A worm wheel drives this shaft at 100 rpm, and the shaft drives a larger spur gear at a quarter of that speed. It carries 2.5 N m, and 4.25 N m at peaks, in both directions.

Places are along its axis from the motor's middle plane, plus toward the lid, in mm:

- Needle bearings for 8 mm journals: -26.8 to -18.8 and 16.3 to 24.3.
- Thrust shims, 8 x 14 x 0.5, lie on housing faces at -18.5 and 16. End play is 0.1.
- Worm wheel: bore 10, toothed rim from -3.2 to 3.2, hub 16 across from -7 to 15.3, with a keyway 3 wide and 1.4 deep. The worm also pushes it along the shaft with up to 75 N.
- Spur gear: 48 teeth, module 1, 20 degrees, profile shift +0.05, from -17 to -8, with its axis 30.5 away.

It runs in grease. The works can't grind teeth. Quantity: 10,000 a year.

Four to one against 48 teeth gives 12 teeth, too few to cut without weakening their roots. A profile shift of +0.45 cures that and brings the centres to 30.5. So small a pinion has no room for a bore and key, so it is one piece with the shaft: 16MnCr5, turned, hobbed and case-hardened, with only journals and wheel seat ground.

The shift also lifts the root circle to 10.4, just over the 10 mm wheel seat, so the hob runs out without touching the seat. The teeth run from -18 to -7, 1 mm past the gear on each side, so end play never shortens the contact.

The pinion's inner end is the wheel's stop, and the lid's shim shuts the wheel in from the other side. A 3 mm key, 16 long, carries the torque: 4.25 / 0.005 = 850 N on 13 x 1.2 mm is 54 MPa. Journals of 7.995 at both ends run directly in the needles. Sharp corners at their shoulders can't be ground: the grinding wheel leaves a radius of about 0.2, and the thrust shims would ride on it and not lie flat. So each journal has a relief groove at its shoulder, 0.7 wide and 0.2 deep, which ends at least 0.1 short of the needle bearing wherever the end play lets the shaft stand. The grooves are turned before hardening, with a tool of 0.1 tip radius. At the wheel seat the 0.4 chamfer of the wheel's bore clears the radius.

CAD program (CadQuery, mm):

```python
"""Pinion shaft."""

import math
import cadquery as cq

PRESSURE_ANGLE = 20
PINION_TEETH_FORM = dict(module=1, teeth=12, shift=0.45, backlash=0.04)
K6 = 0.005
H6_SHAFT = 0.005
LEAD_IN = 0.4
END_PLAY = 0.1  # of this shaft; set by the choice of its shims, which come in steps of 0.1
CENTRE_D = 2.4
CUP_BORE = 8
CUP_L = 8
THIN_SHIM = (8, 14, 0.5)
SMALL_KEY = (3, 16, 1.8, 1.4)
CASE_CUP_Y = -18.5
LID_CUP_Y = 16
PINION_FACE = (-18, -7)
WHEEL_KEY_Y = 3
SEAT_D = 10
JOURNAL_ENDS = (CASE_CUP_Y - CUP_L, LID_CUP_Y + CUP_L)
CASE_THRUST_Y = CASE_CUP_Y + THIN_SHIM[2]
LID_THRUST_Y = LID_CUP_Y - THIN_SHIM[2] - END_PLAY
JOURNAL_RELIEF_W = 0.7  # the grinding wheel runs out in a groove at each journal's shoulder, short of the needle bearing
JOURNAL_RELIEF_D = CUP_BORE - H6_SHAFT - 2 * 0.2


def slope(degrees):
    return math.tan(math.radians(degrees))


def polar(radius, degrees):
    return radius * math.cos(math.radians(degrees)), radius * math.sin(math.radians(degrees))


def turned(profile):
    """A solid of revolution about z from its half section [(radius, z), ...]."""
    return cq.Workplane("XZ").polyline(profile).close().revolve(360, (0, 0, 0), (0, 1, 0))


def outline_of(steps, ends=(LEAD_IN, LEAD_IN), edge=0.2):
    """The outline [(radius, z), ...] of a stepped round: steps are (diameter, from, to); outer edges are chamfered."""
    points = []
    for k, (d, a, b) in enumerate(steps):
        before, after = steps[k - 1][0] if k else 0, steps[k + 1][0] if k + 1 < len(steps) else 0
        first = ends[0] if not k else min(edge, (d - before) / 2) * (d - before > 0.7)
        last = ends[1] if not after else min(edge, (d - after) / 2) * (d - after > 0.7)
        points += [(d / 2 - first, a), (d / 2, a + first)] if first else [(d / 2, a)]
        points += [(d / 2, b - last), (d / 2 - last, b)] if last else [(d / 2, b)]
    return points


def solid_round(outline):
    return turned([(0, outline[0][1]), *outline, (0, outline[-1][1])])


def centre_holes(low, high):
    """60 degree centres for the tailstock and the grinder."""
    return [turned([(0, z), (CENTRE_D / 2, z), (0, z + way * CENTRE_D / 2 / slope(30))]) for z, way in ((low, 1), (high, -1))]


def pitch_d(form):
    return form["module"] * form["teeth"]


def tip_d(form):
    return pitch_d(form) + 2 * form["module"] * (1 + form["shift"])


def tooth_gap(form):
    """The outline of one gap of an involute gear, lying on +x."""
    m, z, x = form["module"], form["teeth"], form["shift"]
    r, alpha = pitch_d(form) / 2, math.radians(PRESSURE_ANGLE)
    base, root, top = r * math.cos(alpha), r - m * (1.25 - x), tip_d(form) / 2 + 0.1 * m
    involute = lambda a: math.tan(a) - a
    tooth = (m * (math.pi / 2 + 2 * x * slope(PRESSURE_ANGLE)) - form["backlash"]) / (2 * r)
    gap = lambda radius: math.degrees(math.pi / z - tooth - involute(alpha) + involute(math.acos(min(base / radius, 1))))
    start = max(base, root + 0.4 * m)
    flank = [(q, gap(q)) for q in (start + (top - start) * (k / 5) ** 1.4 for k in range(6))]
    foot = gap(start) - math.degrees(0.25 * m / root)
    return (
        cq.Workplane("XY")
        .moveTo(*polar(root, -foot))
        .radiusArc(polar(root + 0.25 * m, -gap(start)), -0.3 * m)
        .lineTo(*polar(start, -gap(start)))
        .spline([polar(q, -a) for q, a in flank[1:]], includeCurrent=True)
        .threePointArc((top, 0), polar(top, gap(top)))
        .spline([polar(q, a) for q, a in flank[-2::-1]], includeCurrent=True)
        .lineTo(*polar(root + 0.25 * m, gap(start)))
        .radiusArc(polar(root, foot), -0.3 * m)
        .close()
    )


def cut_teeth(form, face):
    """What the hob takes out of a blank over the face (from, to); a tooth lies on +x."""
    a, b = face[0] - 0.1, face[1] + 0.1
    z = form["teeth"]
    gap = tooth_gap(form).extrude(b - a).translate((0, 0, a)).val()
    return cq.Workplane("XY").polarArray(0, 180 / z, 360, z).eachpoint(lambda loc: gap.moved(loc))


def shaft_keyway(key, d, z):
    return (
        cq.Workplane("YZ", origin=(d / 2 - key[2], 0, z))
        .slot2D(key[1], key[0], 90)
        .extrude(key[0])
    )


PINION_STEPS = [(CUP_BORE - H6_SHAFT, JOURNAL_ENDS[0], CASE_THRUST_Y - JOURNAL_RELIEF_W), (JOURNAL_RELIEF_D, CASE_THRUST_Y - JOURNAL_RELIEF_W, CASE_THRUST_Y),
                (tip_d(PINION_TEETH_FORM), *PINION_FACE), (SEAT_D + K6, PINION_FACE[1], LID_THRUST_Y),
                (JOURNAL_RELIEF_D, LID_THRUST_Y, LID_THRUST_Y + JOURNAL_RELIEF_W), (CUP_BORE - H6_SHAFT, LID_THRUST_Y + JOURNAL_RELIEF_W, JOURNAL_ENDS[1])]

shaft = (
    solid_round(outline_of(PINION_STEPS))
    .cut(cut_teeth(PINION_TEETH_FORM, PINION_FACE))
    .cut(shaft_keyway(SMALL_KEY, SEAT_D, WHEEL_KEY_Y))
)
for centre in centre_holes(*JOURNAL_ENDS):
    shaft = shaft.cut(centre)

result = shaft
```
